In a walking humanoid, this part joins the waist drive's output to the plate that carries both hip roll drives. Datum: the waist axis at the output face, which looks down; x left, y back, z up.

- Waist output: 76 mm flange with a 40 mm pilot 2.5 high, six M5 on a 55 mm circle (one straight ahead), and two 6 mm dowels at x −13.75, y ±23.8, standing out 5.5 mm.
- Its 23 mm hollow shaft carries the leg leads and must stay open.
- Hip plate: front face at y 141, centred at z −71.5. Around that centre it has M8 clearance holes at x ±8, z ±47, and 5 mm dowels at z ±14.
- Hip hubs, 76 mm across, turn in front of the plate at x ±56.
- The trunk's skirt sweeps overhead: from y 90 back, stay 10 mm below the datum.
- Load: 28 kg above, or 41 kg hanging below when hoisted, and 180 N m of twist from the waist.
- 30 a year, dry rooms.

The two faces are square to each other, 141 mm apart in depth and 71.5 in height, and the skirt rules out a straight run at the top. So the part is a hub with a spine that drops early and runs back to an upright foot. Milled from one block of 7075, it has no joint between the two faces.

The hub is 20 mm thick, with a 24 mm hole for the leads. The foot is 32 mm wide, because the hip hubs leave 36 between them, and 110 tall to take the M8 threads above and below.

The spine is 24 mm wide and 60 deep along its rear run. It is weakest just behind the hub, where it is 24 wide and 20 high. There the waist's twist gives 180,000 / (20 × 24² / 6) = 94 MPa, far below this alloy's yield of about 500. The weight adds under 20. The M5 heads are sunk 6 mm into the underside. Black anodising finishes it.

CAD program (FreeCAD, mm):

```python
"""Pelvis spine. The waist's hub, and a spine that drops under the trunk's skirt to its foot on the hip plate.

Drawn in its place in the robot: the brief's datum is at (0, 15, 975) here, with the axes the same way round.
"""

import math
import FreeCAD as App
import Part
from FreeCAD import Vector

THIGH, SHIN, ANKLE_HEIGHT = 375, 382, 62
HIP_ROLL_RISE = 96
WAIST_Y, WAIST_Z = 15, 975
HIP_BEND, KNEE_BEND = 1.5, 15.5
ANKLE_BEND = KNEE_BEND - HIP_BEND
HIP_Z = ANKLE_HEIGHT + SHIN * math.cos(math.radians(ANKLE_BEND)) + THIGH * math.cos(math.radians(HIP_BEND))
CLEAR = {5: 5.5}  # ISO 273
HEAD = {5: 8.5}  # ISO 4762
PLAY, LEAD, DOWEL = 0.05, 0.5, 5  # pilots and glue seats; lead-in chamfers; ISO 2338
# Drive B: hip roll, hip yaw, waist
FACE, FLANGE, OUT_CIRCLE, OUT_BOLT, OUT_COUNT, PILOT, PIN = 11, 76, 55, 5, 6, 40, 6
PILOT_HEIGHT = 2.5
DOWEL_DEPTH = 10
ROLL_FACE_Y = 155
PELVIS_PLATE = 10
SPINE_WIDTH, SPINE_DEPTH, SPINE_FOOT, PELVIS_HUB, PELVIS_SINK = 24, 60, (32, 20, 110), 20, 6
SPINE_SCREWS = ((8, 47), (-8, 47), (8, -47), (-8, -47))
SPINE_DOWELS = ((0, 14), (0, -14))
ROLL_Z = HIP_Z + HIP_ROLL_RISE
DOWN, FORWARD = Vector(0, 0, -1), Vector(0, -1, 0)


def polar(r, angle, centre=(0, 0)):
    return Vector(centre[0] + r * math.cos(math.radians(angle)), centre[1] + r * math.sin(math.radians(angle)), 0)


def waist_circle(count, z, start=0):
    """The points of a bolt circle about the waist's axis."""
    return [polar(OUT_CIRCLE / 2, start + k * 360 / count, (0, WAIST_Y)) + Vector(0, 0, z) for k in range(count)]


def outline(x, *corners):
    """A polygon across x whose corners (y, z, radius) are rounded."""
    points, runs = [Vector(x, c[0], c[1]) for c in corners], []
    for k, corner in enumerate(corners):
        p, r = points[k], corner[2] if len(corner) > 2 else 0
        if not r:
            runs.append([p])
            continue
        a = (points[k - 1] - p).normalize()
        b = (points[(k + 1) % len(points)] - p).normalize()
        half = a.getAngle(b) / 2
        middle = (a + b).normalize()
        runs.append([p + a * (r / math.tan(half)), p + middle * (r / math.sin(half) - r), p + b * (r / math.tan(half))])
    edges = []
    for run, following in zip(runs, runs[1:] + runs[:1]):
        if len(run) > 1:
            edges.append(Part.Arc(*run).toShape())
        if (following[0] - run[-1]).Length > 1e-6:
            edges.append(Part.LineSegment(run[-1], following[0]).toShape())
    return Part.Face(Part.Wire(edges))


def tongue(d, width, length, blend=8.5):
    """A disc that blends into a strip along its first axis."""
    at = math.sqrt((d / 2 + blend) ** 2 - (width / 2 + blend) ** 2) + 0.2
    side = width / 2 + blend
    turn = math.degrees(math.atan2(side, at) + math.acos((d / 2 + blend) / math.hypot(at, side)))
    # disc, hollow and strip, on the upper side
    a = polar(d / 2, turn)
    b = polar(blend, turn + 180, (at, side))
    m = polar(blend, (turn + 180 + 270) / 2, (at, side))
    c = Vector(at, width / 2, 0)
    e = Vector(length, width / 2, 0)
    a2, b2, m2, c2, e2 = [Vector(p.x, -p.y, 0) for p in (a, b, m, c, e)]
    return Part.Face(Part.Wire([
        Part.Arc(a, Vector(-d / 2, 0, 0), a2).toShape(),
        Part.LineSegment(a2, b2).toShape(),
        Part.Arc(b2, m2, c2).toShape(),
        Part.LineSegment(c2, e2).toShape(),
        Part.LineSegment(e2, e).toShape(),
        Part.LineSegment(e, c).toShape(),
        Part.Arc(c, m, b).toShape(),
        Part.LineSegment(b, a).toShape(),
    ]))


def holes(points, way, depth, d, lead=0):
    """The tools for holes from their mouths. lead: a chamfer at the mouth."""
    tools = [Part.makeCylinder(d / 2, depth, p, way) for p in points]
    if lead:
        tools += [Part.makeCone(d / 2 + lead, d / 2, lead, p, way) for p in points]
    return tools


def about_roll(points, y):
    """(x, z) from the middle between the roll drives."""
    return [Vector(x, y, ROLL_Z + z) for x, z in points]


(wide, thick, tall), end, w, under = SPINE_FOOT, ROLL_FACE_Y + FACE - PELVIS_PLATE, SPINE_WIDTH / 2, WAIST_Z - PELVIS_HUB
front, high, low = end - thick, ROLL_Z + SPINE_DEPTH / 2, ROLL_Z - SPINE_DEPTH / 2

waist = tongue(FLANGE, SPINE_WIDTH, 45).extrude(Vector(0, 0, PELVIS_HUB))
waist.Placement = App.Placement(Vector(0, WAIST_Y, under), App.Rotation(Vector(0, 0, 1), 90))
spine = outline(
    -w,
    (WAIST_Y + 20, WAIST_Z), (WAIST_Y + 58, WAIST_Z, 20), (WAIST_Y + 102, high, 12), (front, high, 10.5),
    (front, high + 12), (end, high + 12), (end, low - 12), (front, low - 12), (front, low, 10.5),
    (WAIST_Y + 92, low, 25), (WAIST_Y + 48, under, 10.5), (WAIST_Y + 20, under),
).extrude(Vector(2 * w, 0, 0))
foot = Part.makeBox(wide, thick, tall, Vector(-wide / 2, front, ROLL_Z - tall / 2))
piece = waist.multiFuse([spine, foot]).removeSplitter()

# The pilot bore, with a smaller cable hole behind it
tools = holes([Vector(0, WAIST_Y, WAIST_Z)], DOWN, PILOT_HEIGHT + 0.5, PILOT, lead=LEAD)
tools += holes([Vector(0, WAIST_Y, WAIST_Z)], DOWN, PELVIS_HUB, 24)
# Two of the drive pins' reamed holes take a dowel, so a link fits in one position only
tools += holes(waist_circle(3, WAIST_Z)[1:], DOWN, DOWEL_DEPTH, PIN + PLAY, lead=0.3)
tools += holes(waist_circle(OUT_COUNT, WAIST_Z, 90), DOWN, PELVIS_HUB, CLEAR[OUT_BOLT])
tools += holes(waist_circle(OUT_COUNT, under, 90), Vector(0, 0, 1), PELVIS_SINK, HEAD[OUT_BOLT] + 1.5)
tools += holes(about_roll(SPINE_SCREWS, end), FORWARD, thick, 8)  # M8
tools += holes(about_roll(SPINE_DOWELS, end), FORWARD, 9, DOWEL, lead=0.3)

result = piece.cut(tools).removeSplitter()
Part.show(result)
```
